This part joins the hose of a hand-primed aquarium siphon to the pump's soft neck, and unscrews by hand for rinsing; 200,000 a year are needed. Measured from its pump-side face, the neck enters 10.5 mm and is 22.8 mm across (up to 0.42 under), with a right-hand thread of 3 mm pitch, 0.6 mm high and 1.8 mm wide, two turns from 1.5 mm in, and a thin neck must be able to turn a third of a turn further. Behind the neck sits a valve carrier with a 22.5 mm flange from 10.9 to 12.1 mm, a 45° cone 0.7 mm long down to 20.6 mm, and an end that tapers 0.75° a side to 22 mm. A like cone and end face the pump and enter the neck's 20.5 mm bore, so that the thread pinches the neck's end between cone and cup. Beyond the carrier water needs a 9 mm passage from a 12/16 mm hose, which a 9 mm long sleeve clamps from outside, all tight at 20 kPa and 0.8 N m of hand torque.

Polypropylene suits salt water and is elastic enough for the thread to be stripped off its core, at about 5% stretch. That saves an unscrewing tool.

The cup is 27 mm outside with walls of 1.4 (under the groove) to 3 mm, and a 30 mm rim at its mouth. The groove runs 0.4 turn past the neck's thread, more than the third of a turn that a thin neck needs. A 45° shoulder meets the carrier's cone, and the chamber behind grips its end by 0.04 mm a side, enough to place it while the thread does the clamping.

The hose goes over a 13 mm spigot, 9 mm long, with a barb of 13.5 mm. Against a 12 mm bore, both stretch the hose. Two slides form the barb. The passage starts at 9.5 mm and widens to 10 mm at the tip, so its core pin draws out toward the hose, and about 1.1 mm of wall is left at the barb's tip.

The part in CadQuery (millimetres):

```python
"""Inlet housing."""

import cadquery as cq
from math import radians, tan

DRAFT, LONG_DRAFT = 1, 0.6  # degrees on walls, and on long core pins
TAPER, LONG_TAPER = tan(radians(DRAFT)), tan(radians(LONG_DRAFT))
WALL, EDGE_R = 2, 0.5
TIGHT = 0.04  # interference a side of seated faces; cones, barbs and squeezed walls do the holding
SLEEVE_L = 9
NECK_D = 22.8
NECK_L = 10.5
NECK_BORE = 20.5  # bored after blowing
THREAD_PITCH, THREAD_TURNS, THREAD_AT = 3, 2, 1.5  # the housing screws onto the pump's neck
THREAD_H, THREAD_W, THREAD_PLAY = 0.6, 1.8, 0.03  # as high as strips from the housing's core
THREAD_SPARE = 0.4  # turns of groove past the thread's end, so that a thin neck screws on until it seals
CUP_D, CUP_L, CUP_CONE, CUP_R = 27, 37, 2.5, 2.5
RIM_D = 30
INLET_RIM_L = 4.5
STUB_D, STUB_END_D, STUB_L = 16, 15.5, 17
SPIGOT_D, BARB_D, BARB_TIP_D, BARB_L = 13, 13.5, 12.2, 5  # for 12/16 hose
THROAT_D = 9.5
SEAT_DRAFT = 0.75  # slight, so that the seat backs the neck closely under its thread
FLANGE_T = 1.2
WEDGE_L, WEDGE_H, NECK_SQUEEZE = 0.7, 0.7, 0.3  # the thread draws the neck's end up this cone, which pinches it against the cup
FLANGE_AT = NECK_L + WEDGE_L * (1 - (NECK_SQUEEZE - TIGHT) / WEDGE_H) + FLANGE_T / 2


def half_section(*corners):
    """A face through corners (x, y) or (x, y, fillet radius), closed to the X axis, to be revolved."""
    start, end = (corners[0][0], 0), (corners[-1][0], 0)
    face = cq.Sketch().polygon([start, *[c[:2] for c in corners], end, start])
    for c in corners:
        if len(c) == 3:
            corner = cq.selectors.NearestToPointSelector((c[0], c[1], 0))
            face = face.reset().vertices(corner).fillet(c[2])
    return face.reset()


def thread(start, turns, play=0):
    """The right-hand thread of a neck along X, with flanks of 45 degrees; play widens it to the cup's groove."""
    root, crest, half = NECK_D / 2 - 0.2, NECK_D / 2 + THREAD_H + play, THREAD_W / 2 - THREAD_H + play
    foot = half + crest - root
    path = cq.Workplane(obj=cq.Wire.makeHelix(THREAD_PITCH, turns * THREAD_PITCH, NECK_D / 2))
    ridge = (
        cq.Workplane("XZ")
        .polyline([(root, -foot), (crest + 2 * half * TAPER, -half), (crest, half), (root, foot)])
        .close()
        .sweep(path, isFrenet=True)
    )
    return cq.Workplane(obj=ridge.val().moved(cq.Location(cq.Plane.named("YZ", (start, 0, 0)))))


def cup_outside(rim_l):
    """Corners of a housing's rim, cup and stub."""
    return [(0, RIM_D / 2), (rim_l, RIM_D / 2 - rim_l * TAPER, EDGE_R), (rim_l, CUP_D / 2, EDGE_R),
            (CUP_L - CUP_CONE, CUP_D / 2 - CUP_L * TAPER, CUP_R), (CUP_L, STUB_D / 2, 1), (CUP_L + STUB_L, STUB_END_D / 2)]


def seat_end(length):
    """Corners of either end of a valve seat, from its flange to that length from its middle."""
    r, foot = NECK_BORE / 2 + TIGHT, FLANGE_T / 2 + WEDGE_L
    return [(FLANGE_T / 2, r + WEDGE_H), (foot, r), (length, r - (length - foot) * tan(radians(SEAT_DRAFT)))]


def cup_inside():
    """Corners of the neck's socket, the shoulder behind the valve seat, and the chamber that grips the seat."""
    r, shoulder, floor = NECK_D / 2, FLANGE_AT + FLANGE_T / 2, CUP_L - WALL
    socket = [(0, r + THREAD_H + 0.2), *[(x, r + (NECK_L - x) * LONG_TAPER) for x in (1, shoulder)]]
    chamber = [(FLANGE_AT + x, radius - TIGHT) for x, radius in seat_end(floor - CUP_CONE / 2 - FLANGE_AT)]
    return [*socket, *chamber[:-1], (*chamber[-1], 1), (floor + CUP_CONE / 2, THROAT_D / 2)]


def housing(outside, bore):
    """A cup that screws onto the pump's neck, and comes off with its valve for rinsing."""
    groove = thread(THREAD_AT - THREAD_PITCH, 1 + THREAD_TURNS + THREAD_SPARE, THREAD_PLAY)
    cup = cq.Workplane("XY").placeSketch(half_section(*outside)).revolve(360, (0, 0, 0), (1, 0, 0))
    cavity = cq.Workplane("XY").placeSketch(half_section(*cup_inside(), *bore)).revolve(360, (0, 0, 0), (1, 0, 0))
    return cup.cut(cavity).cut(groove)


stub_end = CUP_L + STUB_L
tip = stub_end + SLEEVE_L
spigot = [(stub_end, SPIGOT_D / 2), (tip - BARB_L, SPIGOT_D / 2), (tip - BARB_L, BARB_D / 2), (tip, BARB_TIP_D / 2)]

result = housing([*cup_outside(INLET_RIM_L), *spigot], [(tip, THROAT_D / 2 + (tip - CUP_L) * LONG_TAPER)])
```
